- Seals the round cleaning hatch on top of a hydraulic oil tank.
- Lid below: flat painted steel with an opening 190 across.
- Hatch above: flat steel disc, 250 across, concentric with the opening.
- Eight M8 bolts on a 222 circle pass through the joint into threaded holes, which go right through the lid into the tank. Thread locker seals the threads. They are tightened until the hatch stands 2.5 mm above the lid.
- Mineral oil splashes from inside, up to 80 °C; dust and spray outside. The tank is vented.
- The hatch is opened for cleaning, and the gasket should survive that.
- 60 a year, plus spares.

Mineral oil at 80 °C points to nitrile rubber. A sheet 3 mm thick is squeezed to the 2.5 mm gap, about 17%. That takes up small errors in two painted plates, and the rubber can recover when the hatch is opened.

The ring fills the whole joint, from 190 to 250 across. The bolts pass through it in eight 9 mm holes, so it can't shift once they are in. Inside each hole 11.5 mm of rubber is left, so oil that enters between the plates must cross an unbroken band before it reaches a bolt. Oil can also climb the bolts' threads from the tank, and the gasket can't stop that: the thread locker does, and it must be renewed each time the hatch is closed.

It is laser-cut from sheet, since so few a year don't repay a mould.

The model, in build123d:

```python
"""Hatch gasket."""

import cmath
import math
from build123d import *

CLEAR = {3: 3.2, 5: 5.5, 6: 6.6, 8: 9, 10: 11, 12: 13.5, 16: 17.5, 20: 22, 24: 25}
HATCH_D = 250
HATCH_OPEN = 190
HATCH_CIRCLE = 222
HATCH_SEAL = 3


def swing(origin, angle, point):
    return origin + point * cmath.rect(1, math.radians(angle))


def xy(point):
    return point.real, point.imag


def circle_of(across, count, start=0):
    return [xy(swing(0, start + 360 * k / count, across / 2)) for k in range(count)]


def holes(d, *spots):
    with Locations(*spots):
        Circle(d / 2, mode=Mode.SUBTRACT)


t = HATCH_SEAL
opening = HATCH_OPEN

with BuildPart() as disc:
    with BuildSketch():
        Circle(HATCH_D / 2)
        holes(CLEAR[8], *circle_of(HATCH_CIRCLE, 8))
        if opening:
            holes(opening, (0, 0))
    extrude(amount=t)

result = disc.part
```
